An air jet blows molten solder off a soldering tip into a small cabinet. This drawer catches it, closes the cabinet's open side and is emptied by hand. Heights are above the shelf it slides on; X and Y are from the shelf's middle, in mm.

- End walls at Y ±52, a roof at height 56.5, the open side at X −27.
- A magnet's face at X 24, height 10, must hold the drawer shut.
- The tip enters through the end wall at −Y, from height 17 up.
- The jet comes from there and strikes the far end at height 37, up to 20 to either side.
- At X ±9.5, height 12.5, screws with 6.3 mm nuts stand 2 into the cabinet from that same end wall. The drawer must pass them.
- An M3 knob goes on the open side at height 30.
- Solder must not leak or stick.
- 400 yearly.

The magnet asks for steel, and hot drops rule out plastic. The drawer is cut and bent from 0.76 mm DC01. Its four walls meet at the corners with 0.2 mm gaps, which are fused shut. At the foot of each corner the bends leave a hole 1.5 mm square, too wide for that, and solder would run out there. So each hole is filled with weld wire and ground flush before coating. The model shows the sheet as bent, with gaps and holes still open for the welder. A PTFE coat then lets the dross fall out; drops can exceed its lasting temperature, so it is a wearing surface.

Each wall has its own height. The far one, at 50 mm, stands well above the jet's mark at 37 mm. The one under the tip is only 8.5 mm high, below the nuts and out of the tip's way. The outer wall, 56 mm high, closes the cabinet to within 0.5 mm of the roof and carries the knob. The wall at the magnet is 24 mm high, enough to cover it.

That last wall must travel past the screws when the drawer is pulled. Its end is cut back by 3 mm above the low wall, which leaves about 1.3 mm of clearance.

The part in build123d (millimetres):

```python
"""Bin. Its walls meet at the corners; before coating, their seams are fused shut and the holes at their feet filled with weld. The jet throws the dross at the tall back wall."""

from build123d import *

FOIL = 0.76
SHEET = 1.52
CLEAR = {3: 3.4, 4: 4.5, 5: 5.5, 6: 6.6}
CLEANER_W = 54
CLEANER_D = 107
CLEANER_H = 96
CLEANER_SHELF = 38
KNOB_Z = 68
MAGNET_T = 1.5
BIN_WALLS, BIN_SEAM = (8.5, 24, 50), 0.2  # toward the nozzle, opposite the knob, and at the back
AXES = {"+X": (1, 0, 0), "-X": (-1, 0, 0), "+Y": (0, 1, 0), "-Y": (0, -1, 0), "+Z": (0, 0, 1), "-Z": (0, 0, -1)}
HANGING = (Align.CENTER, Align.CENTER, Align.MAX)
CUT = Mode.SUBTRACT


def on(side, level, points=((0, 0),)):
    """Places on the face that looks toward side; the points give the other two coordinates."""
    k = "XYZ".index(side[1])
    return [Plane((*p[:k], level, *p[k:]), x_dir=AXES["+X" if k else "+Y"], z_dir=AXES[side]).location for p in points]


def block(x, y, z, mode=Mode.ADD):
    with Locations((sum(x) / 2, sum(y) / 2, sum(z) / 2)):
        Box(abs(x[1] - x[0]), abs(y[1] - y[0]), abs(z[1] - z[0]), mode=mode)


def span(size, middle=0):
    return (middle - size / 2, middle + size / 2)


def bore(places, d, depth):
    """A hole with a flat floor, or right through; at a thread's major diameter it is tapped."""
    with Locations(places):
        Cylinder(d / 2, depth, align=HANGING, mode=CUT)


def fold(at, out, up, width, rise, t, radius=None):
    """A square bend with its flange. at: middle of the outside corner; the sheet runs out to it, and rises along up."""
    outer = (radius or t) + t
    with BuildSketch(Plane(at, x_dir=AXES[out], z_dir=Vector(AXES[out]).cross(Vector(AXES[up])))) as section:
        with Locations((-outer, outer)):
            Circle(outer)
            Circle(outer - t, mode=CUT)
            Rectangle(outer, outer, align=(Align.MIN, Align.MAX), mode=Mode.INTERSECT)
        with Locations((0, outer)):
            Rectangle(t, rise - outer, align=(Align.MAX, Align.MIN))
    extrude(section.sketch, width / 2, both=True)


bend, y, front, side = 2 * FOIL, CLEANER_D / 2 - SHEET - 0.3, -CLEANER_W / 2, CLEANER_W / 2 - SHEET - MAGNET_T
with BuildPart() as p:
    block((front + bend, side - bend), span(2 * (y - bend)), (0, FOIL))
    for x, face, inward, rise in ((front, "-X", FOIL, CLEANER_H - CLEANER_SHELF - SHEET - 0.5), (side, "+X", -FOIL, BIN_WALLS[1])):
        fold((x, 0, 0), face, "+Z", 2 * (y - bend), rise, FOIL)
        block((x, x + inward), span(2 * y), (bend + BIN_SEAM, rise))
    for j, face, rise in ((-1, "-Y", BIN_WALLS[0]), (1, "+Y", BIN_WALLS[2])):
        fold(((front + side) / 2, j * y, 0), face, "+Z", side - front - 2 * bend, rise, FOIL)
        block((front + FOIL + BIN_SEAM, side - FOIL - BIN_SEAM), (j * y, j * (y - FOIL)), (bend + BIN_SEAM, rise))
    block((0, side), (-y, 3 - y), (BIN_WALLS[0], BIN_WALLS[1]), CUT)  # passes the screws in the end wall
    bore(on("-X", front, [(0, KNOB_Z - CLEANER_SHELF)]), CLEAR[3], FOIL)

result = p.part
```
